A handle plate is screwed to the flat of an aluminium tool body by four M6 screws in a 26 mm square, with a soft rubber cover between. Something must carry the clamping force of each screw, up to about 8 kN, across the 10.5 mm from flat to plate, and also keep the cover from shifting. The cover's holes will be made to suit. The flat ends 10 mm from the screws' centres. Water stays behind the rubber, and 2,000 pieces a year are needed.

If the screws clamped rubber they would soon be loose, so a plain metal sleeve takes the force. Its length is the gap, 10.5 mm, and its bore of 6.6 mm clears the screw.

An outside diameter of 12 mm leaves a ring of 79 mm². At 8 kN that is about 100 MPa, which the steel bears without settling. It also stays well inside the edge of the flat, and gives the rubber a smooth round post to bear on.

Stainless steel 303 turns easily from bar and needs no coating, which would wear off under the rubber. Tumbling takes the burrs off the ends, so both faces sit flat.

The model, in OpenSCAD:

```openscad
// Handle spacer.

$fn = 96;

SPACER_D = 12;
SPACER_L = 10.5;
M6_CLEAR = 6.6;

linear_extrude(SPACER_L)
    difference() {
        circle(d = SPACER_D);
        circle(d = M6_CLEAR);
    }
```
